A drone's top deck has an accessory socket that must stay dry when unused. The opening is 28 x 9 mm with 3 mm corners, in a plastic wall 2.2 mm thick. The socket's face lies directly under that wall. The part closes the opening, holds itself there against rain and vibration, and comes out with a gloved finger. It sees -20 to 50 °C and sunlight. The deck around the opening is flat. The maker needs 20,000 a year.

A part that seals and grips without hardware calls for rubber. EPDM stands up to sun and cold, and a simple two-part press mould makes it.

The plug measures 28.3 x 9.3 mm, 0.3 over the opening each way, so it is squeezed all round. It reaches 2 mm down and stays 0.2 clear of the socket's face. A pocket from below leaves walls about 1.85 mm thick at the mouth, which give way more easily than a solid block when the plug is pushed in.

A 32 x 13 mm flange, 1.4 thick, covers the edge by 2 mm on every side and stops the plug at the right depth. Along the middle of the flange stands an upright grip, 12 mm long, 3 thick at its foot and 10 high, for a gloved finger and thumb to pinch. A flat tab at the flange's end would fail them: its underside would lie on the deck with no gap beneath, and its edge would be only 1.2 mm high. Raising it a few millimetres wouldn't do, as a gloved fingertip is some 15 mm thick. The grip is a plain tapered slot in the mould's upper half. There is no tether, so the cover can be lost; I accept that for a part this cheap.

The model, in build123d:

```python
"""Port cover."""

from build123d import *

PORT_SIZE = (28, 9)


def rect(w, h, r=0, at=((0, 0),)):
    with BuildSketch() as s:
        with Locations(*at):
            RectangleRounded(w, h, r) if r else Rectangle(w, h)
    return s.sketch


def prism(sketch, start, end, draft=0, on=Location()):
    """The sketch at height start, drawn to end; it narrows on the way by the draft."""
    solids = [Solid.extrude(face, (0, 0, abs(end - start))) for face in sketch.faces()]
    solids = Compound([s.draft(s.faces().filter_by(Plane.XY, reverse=True), Plane.XY, draft) for s in solids] if draft else solids)
    return on * Pos(0, 0, start) * (solids if end > start else solids.mirror(Plane.XY))


def pad(sketch, start, end, draft=0, on=Location()):
    add(prism(sketch, start, end, draft, on))


def pocket(sketch, start, end, draft=0, on=Location()):
    add(prism(sketch, start, end, draft, on), mode=Mode.SUBTRACT)


with BuildPart() as p:
    pad(rect(PORT_SIZE[0] + 4, PORT_SIZE[1] + 4, 4), 0, 1.4, 20)
    pad(rect(12, 3, 1), 1.4, 11.4, 1)  # upright grip for a gloved finger and thumb
    pad(rect(PORT_SIZE[0] + 0.3, PORT_SIZE[1] + 0.3, 3.15), 0, -2)
    pocket(rect(PORT_SIZE[0] - 3.4, PORT_SIZE[1] - 3.4, 1.5), -2, 0, 3)

result = p.part
```
